This body bolts behind a tractor's trailer brake valve. It holds the piston that pedal pressure pushes, and two solenoid valves.
- Datum: joint face; (y,z) is measured from the front body's lower corner.
- Piston axis (76,27): 22 mm head, 18 long; 16 mm tail; 46.5 long overall. It travels 5 mm and ends flush with the joint.
- Crossings: solenoid feed (44.5,44.5), drain (78,50).
- M8 threads in front body: (38,9), (87,9), (38,32), (93,52). Dowels, 6 mm, 6 mm proud: (51,9), (63,53).
- Valves: size 08 cavities, feed 15.5 mm deep, outlet 29.5, drain at the nose. One has a 36.5 mm round coil, the other a 35 mm can. One feeds an outside line, the other the piston's shoulder.
- The higher of two pedal pressures acts on the tail, by a 6 mm shuttle ball; it must be possible to bleed it.
- Three M14x1.5 ports.
- Up to 40 bar; 3,000 a year.

Two valves, one piston and their drillings must share a small body at only 40 bar. Ductile iron, milled from bar to 85 x 81 x 68 mm, suits it and the iron body in front.

Both cavities enter from one side at the same height, 37 mm apart, which leaves 1.25 mm between coil and can. The feed crosses at the depth of their inlets and the drain at their noses. Two straight drillings from the joint therefore serve both valves.

The piston bore is stepped, 22 mm to a depth of 30 mm and 16 mm to 51.5 mm. Each step has a 30 degree lead-in, so the seals enter uncut. The shoulder's oil hole meets the crown of the 22 mm bore, so air leaves through the valve. The pedal oil's hole runs along the crowns of the shuttle chamber and the tail bore, and ends at the bleed screw.

The four screw heads sink 10 mm. With M8x90 screws that leaves 15 mm in the front body.

CAD program (build123d, mm):

```python
"""Rear block. The joint face lies at x = 108.5, and the block runs from there towards +x; y and z are the brief's."""

from collections import namedtuple
from math import tan, radians
from build123d import *

WIDTH, HEIGHT, JOINT = 110, 119, 60
UPPER_LENGTH, LOWER_LENGTH, REAR_LENGTH = 105, 108.5, 85
REAR_SIDE, REAR_HEIGHT = 29, 68
EDGE = 0.6
BLOCKS = {"upper": ((0, 0, JOINT), (UPPER_LENGTH, WIDTH, HEIGHT)),
          "lower": ((0, 0, 0), (LOWER_LENGTH, WIDTH, JOINT)),
          "rear": ((LOWER_LENGTH, REAR_SIDE, 0), (LOWER_LENGTH + REAR_LENGTH, WIDTH, REAR_HEIGHT))}
FACES = {"front": ((-1, 0, 0), (0, -1, 0)), "back": ((1, 0, 0), (0, 1, 0)), "side": ((0, -1, 0), (1, 0, 0)),
         "far": ((0, 1, 0), (-1, 0, 0)), "top": ((0, 0, 1), (1, 0, 0)), "bottom": ((0, 0, -1), (1, 0, 0))}
PITCH, SPOT, PLUG_HEAD, FLUSH_HEAD = 1.5, 0.5, 5, 3
STUD = 11
LONG_STUD = 14
GLAND, CAP_GLAND = (2.1, 1.25, 2.8), (2.7, 1.5, 3)  # over the thread: lead-in, housing, and its depth, for the cone of ISO 6149
FACE_CORD, FACE_GLAND, FACE_GRIP = 2, 1.5, 0.2  # O-rings between the blocks, gripped by their pockets
STACK_SINK = 19
REAR_SINK = 10
DOWEL_D, DOWEL, DOWEL_IN, DOWEL_PRESS, DOWEL_PLAY = 6, 16, 10, 0.02, 0.03
JET_THREAD = 6
JET_LENGTH = 6
JET_SINK = 0.5
POINT, LEAD = tan(radians(31)), tan(radians(60))  # a 118 degree drill's point and a 30 degree lead-in, by their radius
TIPS = {"drill": POINT, "sink": 1, "seat": 1, "lead": LEAD}
REDUCER = (57, 80)
CAP_THREAD = 30
CAP_STUD = 16
CAP_BORE = 22
REDUCER_D = 12
REDUCER_FLOOR = 23
BRAKE = (76, 27)
LOW_THREAD = 20
BRAKE_D = 16
BRAKE_FRONT = 17
BRAKE_STROKE = 5
P_GALLERY, B_GALLERY, T_GALLERY, GALLERY_D, GALLERY_WIDTH = 28, 43.5, 61.5, 20, 9
PISTON_D = 22
PILOT_D = 16
PISTON_LENGTH = 46.5
M1 = (30, 103)
ADAPTER_THREAD = 22
RELIEF = (45.5, 104)
RELIEF_THREAD = 14
RELIEF_NOSE_D = 11.5
CHECK_SEAT = 7
CHECK_CONE = 9
CHECK_SHORT = 28.5
CHECK_LONG = 36
SHUTTLE, SHUTTLE_FROM, LS_SHUTTLE, LS_FROM = (92, 30), 31, (43.5, 43), 11  # place, and depth of the steel seat's face
SHUTTLE_HOLE = 4
CHAMBER_D = 7.5
CHAMBER = 8
INSERT_THREAD = 10
THERMAL = (53, 23)
THERMAL_STOP = 15.5
THERMAL_BORE = 5.5
THERMAL_FLOOR = 34
PARK, LINE, EARLY = (83.5, 101), (171.5, 52), (134.5, 52)
UNF = 19.05
UNF_PITCH = 1.588
OUTER_PORT = 15.5
WORK_PORT = 29.5
Step = namedtuple("Step", "how d depth extra", defaults=[0])


def drill(d, depth):
    return [Step("drill", d, depth)]


def reamed(d, depth):
    return [Step("flat", round(4 * d - 1) / 4, depth), Step("ream", d, depth - 0.5)]


def lead(d, depth):
    return [Step("lead", d, depth)]


def tapped(d, pitch, depth):
    return [Step("drill", round(d - pitch, 1), depth + 3 * pitch), Step("sink", d + 0.6, 0), Step("tap", d, depth, pitch)]


def stud_hole(d, spot, core, sunk, pitch, length):
    """Spot face, core and thread; the tap goes 1.5 pitches past a stud of this length."""
    return [Step("pocket", spot, sunk), Step("flat", round(d - pitch, 1), sunk + max(core, length + 3 * pitch)),
            Step("tap", d, sunk + length + 1.5 * pitch, pitch)]


def port(d, spot, core=0, pitch=PITCH, length=12):
    """Flat-faced port, DIN 3852-1 form X."""
    return stud_hole(d, spot, core, SPOT, pitch, length) + [Step("sink", d + 0.6, SPOT)]


def sealed(d, spot, core=0, sunk=SPOT, pitch=PITCH, length=STUD, gland=GLAND):
    """Port for a stud with an O-ring in its neck."""
    wide, over, depth = gland
    return stud_hole(d, spot, core, sunk, pitch, length) + [Step("pocket", d + over, sunk + depth)] + lead(d + wide, sunk)


def face_seal(bore):
    return [Step("pocket", bore + 2 * FACE_CORD - FACE_GRIP, FACE_GLAND)]


def dowel_hole(play, length):
    return reamed(DOWEL_D + play, length + 1.5) + [Step("sink", DOWEL_D + 0.6, 0)]


def ball_seat(floor, depth):
    return reamed(CHECK_SEAT, depth) + [Step("seat", CHECK_CONE, floor)]


def insert_hole(face, floor):
    """Thread and shoulder for a shuttle seat, and the ball's chamber under it."""
    return [Step("flat", INSERT_THREAD - 1, face), Step("tap", INSERT_THREAD, face - 1.5, 1), Step("flat", CHAMBER_D, floor)]


def shuttle_hole(face):
    return insert_hole(face, face + CHAMBER) + reamed(SHUTTLE_HOLE, face + CHAMBER + 3)


def jet_hole(floor, depth):
    return drill(JET_THREAD - 1, depth) + [Step("tap", JET_THREAD, floor + JET_SINK + JET_LENGTH + 1.5, 1)]


CAVITY = sealed(UNF, 26, 18.5, pitch=UNF_PITCH) + lead(17, 19) + reamed(15.875, 33) + lead(15.3, 33) + reamed(14.29, 43.5)
SCREWS_M8 = ((9, 9), (66, 9), (9, 101))
SCREWS_M6 = ((95.5, 9), (67.5, 103), (88.5, 103))
SCREWS_REAR = ((38, 9), (87, 9), (38, 32), (93, 52))
DOWELS_TOP, DOWELS_REAR = ((9, 30), (78, 100)), ((51, 9), (63, 53))
MOUNTS = [(x, y) for x in (12, 96) for y in (23, 99)]
LS_CROSS, L_CROSS, TOP_PORTS = (43.5, 46), 79.5, 23
P_RISER, RELIEF_DRAIN, R_LINE, LS_PORT, LS_FLOOR = 59.5, (21, 97), (43, 78.5), (10, 16), 11.5
CROSSINGS = {"P": ((P_RISER, REDUCER[0]), 8, drill(5, 28), jet_hole(FACE_GLAND, 19)),
             "S": ((96, R_LINE[0]), 8, drill(4, 19), jet_hole(FACE_GLAND, 15.5)),
             "spool vent": ((15, 81), 8, drill(4, 27), jet_hole(FACE_GLAND, 12) + drill(4, 28)),  # its orifice damps the brake spool
             "relief L": ((L_CROSS, RELIEF_DRAIN[0] + 0.5), 8, drill(5, 38), drill(5, 17)),
             "spring L": ((T_GALLERY, 81), 8, drill(5, 26.5), drill(5, 10)),
             "park L": ((UPPER_LENGTH - OUTER_PORT, 80), 8, drill(5, 37), drill(6, 29)),
             "R": (LS_SHUTTLE, 12, drill(4, 21), shuttle_hole(LS_FROM) + drill(3, 31)),
             "S2": (THERMAL, 12, drill(4, 19), insert_hole(LS_FROM, THERMAL_STOP) + [Step("flat", THERMAL_BORE, THERMAL_FLOOR)])}
L_LINE, S_LINE, P_LINE = (78, 50), (REAR_SIDE + OUTER_PORT, 44.5), (56, 41)
E_RISER, SL_RISER = 136, 171.5
FR = (37, 30.5)
HOLES = {"upper": {
    "A1": ("top", (TOP_PORTS, 76), port(14, 22, core=17.5)),
    "F1": ("top", (TOP_PORTS, 50.5), port(14, 22, core=17.5)),
    "A2": ("top", (27, 14.5), port(14, 22)),
    "A2 drop": ("top", (27, 17.5), drill(5, 29)),
    "check 1": ("top", (45, 45), sealed(14, 22, CHECK_SHORT) + ball_seat(SPOT + CHECK_SHORT, 40)),
    "check 2": ("side", (47, 78.5), sealed(18, 25, length=LONG_STUD) + lead(14, 19)
                + [Step("flat", 12.5, SPOT + CHECK_LONG)] + ball_seat(SPOT + CHECK_LONG, 56)),
    "relief": ("side", RELIEF, sealed(RELIEF_THREAD, 22, 23) + lead(12.2, 23.5) + reamed(RELIEF_NOSE_D, 31) + drill(5, 42)),
    "F2": ("side", (24.5, 71), port(12, 20) + drill(6, 30)),
    "S2 cross": ("side", (27, 90), sealed(12, 17.3, sunk=FLUSH_HEAD) + drill(6, 30)),
    "bracket": ("side", (81, 84.5), tapped(8, 1.25, 10)),
    "reducer": ("front", REDUCER, sealed(CAP_THREAD, 41, length=CAP_STUD, gland=CAP_GLAND)
                + [Step("flat", CAP_BORE, REDUCER_FLOOR), Step("hone", REDUCER_D, 92)]),
    "M1": ("front", M1, sealed(ADAPTER_THREAD, 30.5) + drill(8, TOP_PORTS)),
    "spring drain": ("front", (83, 86.5), drill(4, T_GALLERY)),
    "PB line": ("front", (91, 76), drill(5, 77)),
    "S2 line": ("front", (29.5, 83), drill(5, 46)),
    "park": ("back", PARK, CAVITY + drill(6, UPPER_LENGTH - TOP_PORTS)),
    "S1 plug": ("back", (35, 104), sealed(18, 25, length=LONG_STUD)),
    "S1 line": ("back", (37, 100.5), drill(6, 81)),
    "reducer plug": ("back", REDUCER, sealed(14, 22)),
    "relief drain": ("back", RELIEF_DRAIN, drill(5, 63)),
    "R line": ("back", R_LINE, drill(4, 60)),
    "S1 cross": ("far", (TOP_PORTS, PARK[1]), drill(7, 78)),
    "spring cross": ("far", (20.8, 86.5), drill(4, 46)),
    "PB": ("far", (50, 76), port(14, 22, core=18.5)),
    "S2 riser": ("bottom", (26, 29.5), drill(5, 29)),
    "PB riser": ("bottom", (UPPER_LENGTH - WORK_PORT, 88.5), drill(5, 39)),
    **{f"{name} up": ("bottom", p, up) for name, (p, _, up, _) in CROSSINGS.items()},
    **{f"dowel hole {p}": ("bottom", p, dowel_hole(DOWEL_PLAY, DOWEL - DOWEL_IN)) for p in DOWELS_TOP},
    **{f"M8 {p}": ("top", p, [Step("flat", 14, STACK_SINK)] + drill(9, 61)) for p in SCREWS_M8},
    **{f"M6 {p}": ("top", p, [Step("flat", 11, STACK_SINK)] + drill(6.6, 61)) for p in SCREWS_M6},
}, "lower": {
    "FR": ("front", FR, port(18, 30) + drill(10, B_GALLERY + 2)),
    "brake": ("front", BRAKE, sealed(LOW_THREAD, 28, BRAKE_FRONT) + [Step("hone", BRAKE_D, 72)]
              + [Step("gallery", GALLERY_D, x + GALLERY_WIDTH / 2, GALLERY_WIDTH) for x in (P_GALLERY, T_GALLERY)]),
    "MFR": ("side", (29.5, FR[1]), sealed(14, 24) + drill(6, FR[0])),
    "LS cross": ("side", LS_CROSS, [Step("flat", 6, 12)] + drill(4, 41)),
    "L cross": ("side", (L_CROSS, 54), drill(6, L_LINE[0])),
    "limiter": ("back", BRAKE, [Step("flat", 18.5, 39)]),
    "L line": ("back", L_LINE, drill(8, 49)),
    "S line": ("back", S_LINE, drill(5, 14)),
    "P line": ("back", P_LINE, drill(8, 79)),
    "thermal drain": ("back", (THERMAL[1], 44), drill(4, LOWER_LENGTH - THERMAL[0])),
    "LS": ("back", LS_PORT, port(10, 16, pitch=1, length=8) + jet_hole(LS_FLOOR, 22) + drill(4, 66)),
    "P": ("far", (P_GALLERY, 45), port(18, 26) + drill(10, 55)),
    "T": ("far", (T_GALLERY, 24), port(18, 26) + drill(8, 30)),
    "L": ("far", (93, 34), port(12, 20) + drill(8, 31)),  # piped to tank on its own, so that the trailer's dump cannot reach it
    "P cross": ("far", (P_GALLERY, 22), drill(8, 53)),  # behind the lifted ball of check 3, which stays guided all round
    "B cross": ("far", (B_GALLERY, BRAKE[1]), drill(8, WIDTH - FR[0])),
    "LS riser": ("bottom", (LS_CROSS[0], LS_PORT[0]), drill(5, LS_CROSS[1])),
    "check 3": ("bottom", (P_GALLERY, P_LINE[0]), sealed(14, 22, CHECK_SHORT, SPOT + PLUG_HEAD)
                + ball_seat(SPOT + PLUG_HEAD + CHECK_SHORT, 44)),  # its plug lies under the mounting face
    **{f"{name} down": ("top", p, face_seal(ring) + down) for name, (p, ring, _, down) in CROSSINGS.items()},
    **{f"dowel {p}": (face, p, dowel_hole(-DOWEL_PRESS, DOWEL_IN))
       for face, places in (("top", DOWELS_TOP), ("back", DOWELS_REAR)) for p in places},
    **{f"M8 thread {p}": ("top", p, tapped(8, 1.25, 17.5)) for p in SCREWS_M8},
    **{f"M6 thread {p}": ("top", p, tapped(6, 1, 12)) for p in SCREWS_M6},
    **{f"rear thread {p}": ("back", p, tapped(8, 1.25, 17.5)) for p in SCREWS_REAR},
    **{f"mount {p}": ("bottom", p, tapped(10, 1.5, 18)) for p in MOUNTS},
}, "rear": {
    "line": ("side", LINE, CAVITY + drill(7, L_LINE[0] - REAR_SIDE)),
    "early": ("side", EARLY, CAVITY + drill(7, L_LINE[0] - REAR_SIDE)),
    "pilot": ("front", BRAKE, face_seal(25) + lead(PISTON_D + 1.5, FACE_GLAND) + reamed(PISTON_D, 30)
              + lead(PILOT_D + 1.5, 30) + reamed(PILOT_D, BRAKE_STROKE + PISTON_LENGTH)),
    "rear L line": ("front", L_LINE, face_seal(10) + drill(8, 64)),
    "rear S line": ("front", S_LINE, face_seal(8) + drill(6, 60)),
    "E riser": ("bottom", (E_RISER, REAR_SIDE + WORK_PORT), drill(5, 47)),
    "E cross": ("far", (E_RISER, 36.5), drill(4, 52)),  # at the bore's crown: air leaves through the early valve
    "SL riser": ("bottom", (SL_RISER, REAR_SIDE + WORK_PORT), drill(5, 47)),
    "SL": ("back", (REAR_SIDE + WORK_PORT, 26), port(14, 22) + drill(6, 23)),
    "Y1": ("back", SHUTTLE, port(14, 22) + shuttle_hole(SHUTTLE_FROM) + drill(3, 70)),
    "Y2": ("far", (123, SHUTTLE[1]), port(14, 22, core=18)),
    # Leads from the shuttle to the piston along the crowns of both chambers
    "bleed": ("far", (158, 33.5), [Step("flat", 7, 11), Step("tap", 8, 9, 1)] + drill(3, 32)),
    **{f"dowel hole {p}": ("front", p, dowel_hole(DOWEL_PLAY, DOWEL - DOWEL_IN)) for p in DOWELS_REAR},
    **{f"rear screw {p}": ("back", p, [Step("flat", 14, REAR_SINK)] + drill(9, REAR_LENGTH + 2)) for p in SCREWS_REAR},
}}
BLOCK_OF = {name: block for block in HOLES for name in HOLES[block]}


def mouth(name):
    """The plane of a hole's mouth, z outward."""
    face, place, _ = HOLES[BLOCK_OF[name]][name]
    way, right = FACES[face]
    axis = [abs(v) for v in way].index(1)
    origin = list(place)
    origin.insert(axis, BLOCKS[BLOCK_OF[name]][way[axis] > 0][axis])
    return Plane(tuple(origin), x_dir=right, z_dir=way)


def inside(name, depth, turn=0):
    return mouth(name).location * Location((0, 0, -depth), (0, 0, turn))


def hole_shape(steps):
    with BuildPart() as p:
        with BuildSketch(Plane.XZ):
            for how, d, depth, extra in steps:
                r, top = d / 2, extra - depth if how == "gallery" else 1
                tip = TIPS.get(how, 0) * r
                Polygon((0, -depth - tip), (r, -depth), (r, top), (0, top), align=None)
        revolve(axis=Axis.Z)
    return p.part


block = "rear"

low, high = map(Vector, BLOCKS[block])
holes = [inside(name, 0) * hole_shape(steps) for name, (_, _, steps) in HOLES[block].items()]
with BuildPart() as p:
    with Locations(low):
        Box(*(high - low), align=Align.MIN)
    chamfer(p.edges(), EDGE)
    add(holes, mode=Mode.SUBTRACT)

result = p.part
```
